Please connect an electric motor to a small gear pump in line with it. We build 300 units a year. All distances are from the motor's flange face.

The motor shaft is 24 mm in diameter and ends at 50, with an 8 mm key. The pump's shaft ends in a flat tang, 4.9 thick and 12 wide, that reaches from 120 back to 108. Housings centre both machines on one axis. The space around is a 50 mm bore as far as 60, then a 25 mm bore from 61 to 121.

Torque is 6.1 N m, with peaks of 11, at 3450 rpm in one direction. Motor and pump have their own bearings, and the pump must feel no end thrust. The motor is fitted last, blind, so the joint at the pump has to slide together.

With both machines centred by their housings, a one-piece rigid coupling will do, and the loose tang takes up what error is left. I turn it from C45 bar, 108 mm long.

The hub is 42 mm in diameter and ends at 59 from the flange, with 4 mm of air round it. A 22 mm nose runs on through the narrow bore with 1.5 mm. The coupling starts 10 mm off the flange.

In the nose is a slot 5 wide and 11 deep. The tang enters by 10, and the last millimetre keeps thrust off the pump. The slot is open at its end, so the motor slides on with its coupling.

The bore is 42 deep for 40 mm of shaft. Its keyway is 35 long and ends in a wider recess, where the broach runs out. The keyway's corners lie on a 31.6 mm circle, so in a 31 mm recess the broach would stop against 0.3 mm of steel there. I bore the recess to 33 mm before the keyway is cut, which still leaves 4.5 mm of hub round it. An M6 set screw, a quarter turn from the key, holds the coupling in place on the shaft.

CAD program (CadQuery, mm):

```python
"""Coupling. Keyed to the motor's shaft, DIN 6885, with a recess for the broach; the slot in its nose drives the pump's tang.

z = 0 is the coupling's motor end, 10 mm from the motor's flange face, and z runs toward the pump."""

import cadquery as cq

SET_SCREW = 6
MOTOR_SHAFT = 24
MOTOR_KEY = 8
COUPLING_D = 42
COUPLING_HUB = 49
COUPLING_NOSE = 22
COUPLING_L = 108
KEYWAY_L, KEYWAY_TOP, KEYWAY_RECESS, TANG_SLOT = 35, 15.3, (33, 5), 11  # the recess clears the keyway's corners
TANG = 5

bore, hub, nose, recess = MOTOR_SHAFT / 2, COUPLING_D / 2, COUPLING_NOSE / 2, KEYWAY_RECESS[0] / 2
deep = KEYWAY_L + KEYWAY_RECESS[1]

# The outline (r, z), turned about z.
coupling = (
    cq.Workplane("XZ")
    .polyline([
        (0, deep + 2), (bore, deep + 2), (bore, deep), (recess, deep), (recess, KEYWAY_L), (bore, KEYWAY_L),
        (bore, 0.5), (bore + 0.5, 0), (hub - 0.5, 0), (hub, 0.5), (hub, COUPLING_HUB),
        (nose + 1, COUPLING_HUB), (nose, COUPLING_HUB + 1), (nose, COUPLING_L - 1), (nose - 1, COUPLING_L), (0, COUPLING_L),
    ])
    .close()
    .revolve(360, (0, 0, 0), (0, 1, 0))
)

keyway = cq.Workplane("XY").box(MOTOR_KEY, KEYWAY_TOP, KEYWAY_L, centered=(True, False, False))
tang_slot = cq.Workplane("XY", origin=(0, 0, COUPLING_L)).rect(COUPLING_NOSE, TANG).extrude(-TANG_SLOT)
set_screw = cq.Workplane("YZ", origin=(hub, 0, KEYWAY_L / 2)).circle(SET_SCREW / 2).extrude(-(hub - bore + 2))

result = coupling.cut(keyway).cut(tang_slot).cut(set_screw)
```
